Requirements for the wearing edge of a plow extension on a concrete-levelling machine. Heights are above the finished surface.

- It fits on the front of a folded steel channel, 335 mm long. The channel has a flat lip from 160 to 220 mm high and a floor edge at about 30 mm; between them it is open and must be covered.
- The lip has two M10 threads, 235 mm apart about the middle, 185 mm high. Bolts have 20 mm washers.
- The main plow's edge begins 6 mm beside the channel.
- Working edge: 17.5 mm high, adjustable by at least 2 mm each way, to line up with the main edge as both wear.
- Load: 0.3 kN of wet concrete with stones, pushing it against the channel.
- Changed on site, with one spanner; 60 a year.

Stones and sand grind this edge all day, so it is 450 HB wear plate. Such steel is best left flat and unthreaded, and here it can be: the channel has the threads.

The blade is laser-cut from 4 mm plate, 335 mm long like the channel, so it keeps the 6 mm gap to the main edge. It is 202.5 mm tall, from the working edge at 17.5 up to the top of the lip at 220, which closes the open front. The concrete presses it toward the channel's floor edge, low down, so 4 mm need not span far.

Two upright slots, 17 x 11 mm, sit 167.5 mm above the edge. They let it move 3 mm each way, and in the middle setting the washers cover them.

A 2 x 2 mm bevel is ground on the rear of the lower edge. It leaves a 2 mm land at the front face, where the concrete is cut.

The model, in FreeCAD:

```python
"""Wing blade, lying on its front face (z = 0). y runs up the blade from the working edge, which sits 17.5 above the finished surface."""

import FreeCAD as App
import Part
from FreeCAD import Vector

CLEAR = {3: 3.4, 4: 4.5, 5: 5.5, 6: 6.6, 8: 9, 10: 11, 12: 13.5, 16: 17.5}  # ISO 273 clearance holes
BEAM_Z = 170
BEAM_TOP = BEAM_Z + 50
PLOW_EDGE = 17.5
BLADE_T = 4
WING_L = 335
BLADE_BOLT_Z = 185


def slab(a, b, corners):
    points = [Vector(a, y, z) for y, z in corners]
    face = Part.Face(Part.makePolygon(points + points[:1]))
    return face.extrude(Vector(b - a, 0, 0))


def wide(w, middle=0):
    return middle - w / 2, middle + w / 2


def slot(a, b, length, width, centre):
    x, y = centre
    r = width / 2
    h = (length - width) / 2
    p1, p2 = Vector(x + r, y - h, a), Vector(x + r, y + h, a)
    p3, p4 = Vector(x - r, y + h, a), Vector(x - r, y - h, a)
    wire = Part.Wire([
        Part.LineSegment(p1, p2).toShape(),
        Part.Arc(p2, Vector(x, y + h + r, a), p3).toShape(),
        Part.LineSegment(p3, p4).toShape(),
        Part.Arc(p4, Vector(x, y - h - r, a), p1).toShape(),
    ])
    return Part.Face(wire).extrude(Vector(0, 0, b - a))


BEVEL_LAND = 2
length = WING_L
bolts = wide(WING_L - 100)

p = slab(*wide(length), [(0, 0), (BEAM_TOP - PLOW_EDGE, 0), (BEAM_TOP - PLOW_EDGE, BLADE_T), (BLADE_T - BEVEL_LAND, BLADE_T), (0, BEVEL_LAND)])
for x in bolts:
    p = p.cut(slot(0, BLADE_T, 17, CLEAR[10], (x, BLADE_BOLT_Z - PLOW_EDGE)))

result = p
Part.show(result)
```
